- Brake disc at the upright elbow swivel of a hand-guided arm. It turns with the forearm, and a floating caliper on the other side parks it.
- Above: a 144 mm spindle flange with a 50 mm spigot, 11 mm long. Below: the forearm's 150 mm flange, which centres on the same spigot. Six M10 studs on a 122 mm circle are screwed into the spindle flange, and pass the disc and the forearm's flange.
- Brake pads: 28 mm across, centred 116 mm from the axis, their faces 9 mm apart when released. The caliper's bridge starts at 145 mm.
- Each pad presses with 2.4 kN at a friction of 0.4.
- The bolted joint also carries 2.2 kN m of tilt.
- Dusty hall; yearly need 60.

The disc must hold 2 x 0.4 x 2.4 kN x 116 mm = 223 N m, and it only parks the arm, so heat does not matter. Flat plate will do: S355, laser-cut in one pass, zinc-plated.

At 6 mm thick it leaves 1.5 mm of air to each pad. It also uses only 6 of the spigot's 11 mm, so 5 mm remain to centre the forearm. The 50.4 mm bore slips over the spigot after plating.

The pads reach 130 mm from the axis. A diameter of 264 mm carries them with 2 mm to spare and stays 13 mm inside the caliper's bridge.

Six 11 mm holes clear the studs. The disc lies flat between two flanges, so the tilt passes through it as clamping pressure, and no hub is needed.

The model, in build123d:

```python
"""Elbow disc."""

import math
from build123d import *

CLEAR = {4: 4.5, 5: 5.5, 6: 6.6, 8: 9, 10: 11, 12: 13.5, 16: 17.5}
DISC_T = 6
ELBOW_DISC_D, ELBOW_PCD = 264, 122


def polar(r, degrees):
    return r * math.cos(math.radians(degrees)), r * math.sin(math.radians(degrees))


def ring(d, count, start=0):
    return [polar(d / 2, start + 360 * k / count) for k in range(count)]


def holes(d, points=((0, 0),)):
    """Round holes in the open sketch."""
    with Locations(*points):
        Circle(d / 2, mode=Mode.SUBTRACT)


d = ELBOW_DISC_D
bore = 50.4
t = DISC_T
hole = CLEAR[10]
places = ring(ELBOW_PCD, 6)

with BuildPart() as part:
    with BuildSketch():
        Circle(d / 2)
        holes(bore)
        if places:
            holes(hole, places)
    extrude(amount=t)

result = part.part
```
